To free the glass for cleaning, the user hooks a finger into a handle on top of a lantern's cap and pulls the chimney up against its spring. Design that handle. It hinges in a tunnel on the cap's crown, 18 mm long, 3.3 mm wide and 2.9 mm high, open at both ends and centred on the cap. Let go, it must fall onto the cap, which is 69 mm across and slopes down 9 mm from crown to rim, and still be easy to pick up. The normal pull is about 13 N, the worst 40 N straight up. The cap reaches about 200 °C in use and stands in the rain. Yearly need: 500,000.

A bent wire does this in one piece: 2.5 mm S355, formed on an automatic machine and given heat-resistant paint. In the tunnel it has 0.4 mm of play in height, so it drops freely even when painted.

Both ends turn inward along the hinge line and stop 4 mm apart inside the tunnel, so the loop needs no weld. The bends beside the tunnel have an inside radius of 1.25 mm, half the wire's diameter.

From there the sides spread towards the far bar, to 30.7 mm between centres at the widest, with 12 mm corner radii, which leaves room for a finger. The bar lies 39 mm from the hinge and so reaches past the cap's rim, where a fingertip can get under it.

At 40 N each side carries 20 N. Even if the full 20 x 15.3 = 306 N·mm fell on one section, the stress would be 306 / 1.53 = 200 MPa, below the 355 MPa yield.

The handle lies on the hot cap, and paint does not keep it from burning a finger. The lantern must be put out and left to cool before the chimney is pulled up, and its instructions must say so.

The part in FreeCAD (millimetres):

```python
"""Pull ring."""

from math import cos, tan
import FreeCAD as App
import Part
from FreeCAD import Vector

RING_WIRE = 2.5
RING = [(17.5, 39, 0, 12), (11, 0, 0, 2.5), (2, 0, 0)]  # right half


def centre_line(points):
    """Straights and bends through (x, y, z) ends and (x, y, z, radius) corners."""
    at = Vector(*points[0])
    edges = []
    for before, corner, after in zip(points, points[1:], points[2:]):
        tip, radius = Vector(*corner[:3]), corner[3]
        a = (tip - Vector(*before[:3])).normalize()
        b = (Vector(*after[:3]) - tip).normalize()
        half_angle = a.getAngle(b) / 2
        reach = radius * tan(half_angle)
        start, end = tip - a * reach, tip + b * reach
        middle = tip + (b - a).normalize() * (radius / cos(half_angle) - radius)
        if (start - at).Length > 1e-6:
            edges.append(Part.LineSegment(at, start).toShape())
        edges.append(Part.Arc(start, middle, end).toShape())
        at = end
    last = Vector(*points[-1])
    if (last - at).Length > 1e-6:
        edges.append(Part.LineSegment(at, last).toShape())
    return Part.Wire(edges)


def both_sides(half):
    """The right half of a profile or wire, and before it its mirror image in x."""
    return [*[(-x, *rest) for x, *rest in half[::-1]], *half]


points = both_sides(RING)
d = RING_WIRE

origin = Vector(*points[0])
profile = Part.Wire(Part.Circle(origin, Vector(*points[1][:3]) - origin, d / 2).toShape())
result = centre_line(points).makePipeShell([profile], True, False)
Part.show(result)
```
